On the foredeck of a rescue boat, a lid covers the tub that holds the control electronics, and a satellite receiver under it must see the sky. Six M3 inserts hold it, at (-54.5, ±68), (0, ±120) and (62, ±68) mm, with x forward and y sideways from a datum on the boat's centreline, 4 mm behind the tub's centre. Their 7 mm collars stand 4 mm above the seat as hard stops. Between seat and lid lies a soft sponge gasket of 107 x 227 mm outside and 78 x 198 mm inside, centred at x = 4. A beacon's rim begins about 90 mm ahead of the datum. At 1 m immersion the lid bears 10 kPa. Ropes and wet suits drag across it, so nothing may catch; it lives in full sun and salt water, and comes off for repairs. Make 300 a year.

The receiver rules out metal, and full sun rules out plain ABS. ASA weathers well and comes as sheet, so at 300 a year I mill the panel from 6 mm sheet and pay for no mould.

The longest span between neighbouring screws is 136 mm. At 10 kPa a strip of 6 mm sheet sees 6 x (0.01 x 136² / 8) / 6² = 3.9 MPa, which is little.

The outline has to reach round the screws, which all lie outside the gasket, so their holes need no seal. A plain rectangle would leave the outer ones too near the edge. I bow the sides by 6 mm and the front by 13 mm, which gives 256 x 137 mm overall and 7.5 mm or more from each hole's centre to the edge. The corners are rounded to 14 mm. A 1 mm chamfer and countersunk screws leave nothing for a rope to catch, with 4.3 mm of sheet left under each countersink.

The model, in FreeCAD:

```python
"""Bow panel. Its origin is the brief's datum, 62 mm ahead of the straight rear edge; z = 0 is the underside."""

import math

import FreeCAD as App
import Part
from FreeCAD import Vector

SIDES = (1, -1)  # port, starboard
CLEAR = {3: 3.4, 4: 4.5, 5: 5.5, 16: 16.5}  # clearance holes
COUNTERSUNK_HEAD = {3: 6.72, 4: 8.96}  # ISO 10642
PANEL_L, PANEL_W, PANEL_T, PANEL_R, PANEL_EDGE = 124, 244, 6, 14, 1
PANEL_FRONT_BOW, PANEL_SIDE_BOW = 13, 6
PANEL_SCREWS = [(x, side * y) for x, y in ((-54.5, 68), (0, 120), (62, 68)) for side in SIDES]


def panel_outline():
    x, y = PANEL_L / 2, PANEL_W / 2
    side_r = (x**2 + PANEL_SIDE_BOW**2) / (2 * PANEL_SIDE_BOW)
    front_r = (y**2 + PANEL_FRONT_BOW**2) / (2 * PANEL_FRONT_BOW)
    side_mid = Vector(0, y + PANEL_SIDE_BOW, 0)
    front_mid = Vector(x + PANEL_FRONT_BOW, 0, 0)
    side_centre = side_mid - Vector(0, side_r, 0)
    front_centre = front_mid - Vector(front_r, 0, 0)

    # centres of the corner rounds, PANEL_R inside both neighbouring edges
    r1, r2 = side_r - PANEL_R, front_r - PANEL_R
    rear_x = -x + PANEL_R
    rear_corner = Vector(rear_x, side_centre.y + math.sqrt(r1**2 - rear_x**2), 0)
    between = front_centre - side_centre
    d = between.Length
    along = (r1**2 - r2**2 + d**2) / (2 * d)
    across = math.sqrt(r1**2 - along**2)
    u = between * (1 / d)
    front_corner = side_centre + u * along + Vector(u.y, -u.x, 0) * across

    def corner(centre, start, end):
        """Start, middle and end of a corner round, from its two unit normals."""
        middle = start + end
        middle.normalize()
        return [centre + n * PANEL_R for n in (start, middle, end)]

    def direction(start, end):
        v = end - start
        return v * (1 / v.Length)

    rear = corner(rear_corner, Vector(-1, 0, 0), direction(side_centre, rear_corner))
    front = corner(front_corner, direction(side_centre, front_corner), direction(front_centre, front_corner))

    def opposite(p):
        return Vector(p.x, -p.y, p.z)

    half = [rear, [rear[2], side_mid, front[0]], front]
    arcs = half + [[front[2], front_mid, opposite(front[2])]]
    arcs += [[opposite(p) for p in reversed(points)] for points in reversed(half)]
    edges = [Part.LineSegment(opposite(rear[0]), rear[0]).toShape()]
    edges += [Part.Arc(*points).toShape() for points in arcs]
    return Part.Face(Part.Wire(edges))


outline = panel_outline()
panel = outline.extrude(Vector(0, 0, PANEL_T))
top_edges = [e for e in panel.Edges if e.CenterOfMass.z > PANEL_T - 0.01]
panel = panel.makeChamfer(PANEL_EDGE, top_edges)

hole_r, head_r = CLEAR[3] / 2, COUNTERSUNK_HEAD[3] / 2
sink = head_r - hole_r  # depth of the 90 degree countersink
for x, y in PANEL_SCREWS:
    panel = panel.cut(Part.makeCylinder(hole_r, PANEL_T, Vector(x, y, 0)))
    panel = panel.cut(Part.makeCone(hole_r, head_r, sink, Vector(x, y, PANEL_T - sink)))

result = panel
Part.show(result)
```
